Two of these guards, with outer faces 28.2 mm apart, protect the flight camera in a racing quadcopter's nose and carry the front of its deck; one shape should serve both sides, 2,000 a year. In side view from the roof's pivot screw, x toward the tail and y up, the guard stands on a plate at y −22 with M3 screws from below at x −0.5 and 5.5, holds the deck, whose underside is at y −0.5 and front edge at x 4.5, with an M3 screw at x 8.2, and takes M3 screws from outside at the pivot, at (−20.9, 14.6) and, into a cross spacer, at (−8, −26.5); those three also hold a flat side plate against it. The plate stack ends at x −3.5, circuit boards begin at x 12.5, the camera's corners sweep a 16.1 mm radius about (−19.5, −8), and a crash pushes the nose back with 150 N at y −4.

Screws enter this piece through its faces and its edges, so it needs a metal that holds threads. I rout it from 5 mm 6061-T6 plate, which leaves 1 mm each side of an M3 thread in the edge, then tap it in a jig and anodise it. The face threads are countersunk on both sides, so the piece fits left or right.

It is a C that runs from the clamp screw round the nose and under the camera to the foot, with a finger 5 mm thick for the deck. Its inside edge stays 16.5 mm or more from the camera's pivot, clear of the 16.1 mm sweep.

The lower jaw is 3.7 mm deep. Alone it would see 150 × 24.9 / (5 × 3.7² / 6) = 327 MPa in the crash, above the 276 MPa yield. It relies on the side plate to close the C, and that sharing has to be tested.

The spacer hole is 3.4 mm, with play for the last screw.

The part in CadQuery (millimetres):

```python
"""Hoop."""

import math
import cadquery as cq


def polar(radius, angle):
    return radius * math.cos(math.radians(angle)), radius * math.sin(math.radians(angle))


def turned(corners, angle, shift=0):
    """Corners (x, y, ...) moved along x by shift, then turned about the origin."""
    c, s = polar(1, angle)
    return [((x + shift) * c - y * s, (x + shift) * s + y * c, *rest) for x, y, *rest in corners]


PLATE_T = 2
ARM_T = 4
HOOP_T = 5
EDGE_BREAK = 0.3  # on both faces of the aluminium pieces
INSIDE_R = 1.3  # their tightest inside corners
M3 = 3
M3_PITCH = 0.5
M3_SINK = 3.5
M3_TAP_DEPTH, M3_DRILL_DEPTH = 7, 8  # blind holes
PAD_H = 10
ARM_Z = PAD_H
MAIN_Z = ARM_Z + ARM_T
BAY_Z = MAIN_Z + PLATE_T
BAY_H = 21.5
DECK_Z = BAY_Z + BAY_H
NOSE_X = -34
DECK_FRONT_X = -26
DECK_SCREW_X = -22.3
SPACER_HOLE = 3.4  # in hoop and side plate, with play for the last screw of each side
PIVOT_X, PIVOT_Z = -30.5, 38
ROOF_ANGLE = 35
CLAMP_R = 25.5
CLAMP_AT = polar(CLAMP_R, 180 - ROOF_ANGLE)
SPACER_AT = (-8, -26.5)
FOOT_LEVEL, SEAT_LEVEL = BAY_Z - PIVOT_Z, DECK_Z - PIVOT_Z
FOOT_SCREW_X = (-31, -25)  # from the frame's middle
CROWN = (-20.7, 19.1, 3.5)  # over the clamp screw, on hoop and side plate
EYE_BACK, EYE_TOP = -21.8, 3.8  # along and above the roof's line
CHIN_LEVEL, CHIN_BAND = -30.7, 3.7
CHIN_END = NOSE_X - PIVOT_X - INSIDE_R
HEEL_X, THROAT_X = 8.5, 4.5
FINGER_T, FINGER_END = 5, 12  # carries the deck
HORN_TOP, HORN_BACK = 3.5, DECK_FRONT_X - PIVOT_X - INSIDE_R
HOOP_NOSE = [CROWN, (-48.5, 3.5, 19), (-31.2, CHIN_LEVEL, 18.7), (CHIN_END, CHIN_LEVEL, 3.5)]
HOOP_FOOT = [(CHIN_END, FOOT_LEVEL, INSIDE_R), (HEEL_X, FOOT_LEVEL, 0.5), (HEEL_X, -13.5, 2)]
HOOP_FINGER = [(THROAT_X, -10, 3), (THROAT_X, SEAT_LEVEL - FINGER_T, 2), (FINGER_END, SEAT_LEVEL - FINGER_T, 1.5), (FINGER_END, SEAT_LEVEL, 0.5)]
HOOP_HORN = [(HORN_BACK, SEAT_LEVEL, INSIDE_R), (HORN_BACK, HORN_TOP, 1.5), (-4.7, HORN_TOP, 3)]
HOOP_POST = [(-0.1, -7.6, 12), (-8, -21, 4), (-14, CHIN_LEVEL + CHIN_BAND, 5)]
HOOP_INSIDE = [*HOOP_POST, (-29.3, CHIN_LEVEL + CHIN_BAND, 15), (-44, 2.3, 13.5)]
HOOP_EYE = turned([(EYE_BACK, -0.4, 3.5), (EYE_BACK, EYE_TOP, 3)], -ROOF_ANGLE)


def plate(corners, thickness):
    """A flat piece about z = 0 from corners (x, y, radius)."""
    points = [cq.Vector(x, y) for x, y, _ in corners]
    sketch = cq.Workplane("XY").workplane(offset=-thickness / 2)
    for i, (_, _, r) in enumerate(corners):
        corner = points[i]
        back = (points[i - 1] - corner).normalized()
        ahead = (points[(i + 1) % len(points)] - corner).normalized()
        half = back.getAngle(ahead) / 2
        start = corner + back * (r / math.tan(half))
        middle = corner + (back + ahead).normalized() * (r / math.sin(half) - r)
        end = corner + ahead * (r / math.tan(half))
        sketch = sketch.lineTo(start.x, start.y) if i else sketch.moveTo(start.x, start.y)
        sketch = sketch.threePointArc((middle.x, middle.y), (end.x, end.y))
    return sketch.close().extrude(thickness)


def tapped(size, sink, depth, drill_depth=None):
    """What a countersunk, tapped hole takes away, down from z = 0; blind if it has a drill depth."""
    r, lead = size / 2, (sink - size) / 2
    points = [(0, 0), (sink / 2, 0), (r, -lead), (r, -depth)]
    if drill_depth:
        core = r - M3_PITCH / 2
        points += [(core, -depth), (core, -drill_depth), (0, -drill_depth - core * math.tan(math.radians(20)))]
    else:
        points += [(0, -depth)]
    return cq.Workplane("XZ").polyline(points).close().revolve(360, (0, 0, 0), (0, 1, 0))


def on_edge(tool, x, y, way):
    """A tool placed on a flat piece's edge, facing along +y or -y."""
    return tool.rotate((0, 0, 0), (1, 0, 0), -90 * way).translate((x, y, 0))


hoop = (
    plate([*HOOP_NOSE, *HOOP_FOOT, *HOOP_FINGER, *HOOP_HORN, *HOOP_INSIDE, *HOOP_EYE], HOOP_T)
    .faces("<Z or >Z")
    .edges()
    .chamfer(EDGE_BREAK)
    .faces(">Z")
    .workplane(origin=(0, 0, 0))
    .pushPoints([SPACER_AT])
    .hole(SPACER_HOLE)
)
for x, y in ((0, 0), CLAMP_AT):
    thread = tapped(M3, M3_SINK, HOOP_T / 2).translate((x, y, HOOP_T / 2))
    hoop = hoop.cut(thread).cut(thread.mirror("XY"))
for x in FOOT_SCREW_X:
    hoop = hoop.cut(on_edge(tapped(M3, M3_SINK, M3_TAP_DEPTH, M3_DRILL_DEPTH), x - PIVOT_X, FOOT_LEVEL, -1))
hoop = hoop.cut(on_edge(tapped(M3, M3_SINK, FINGER_T + 1), DECK_SCREW_X - PIVOT_X, SEAT_LEVEL, 1))

result = hoop
```
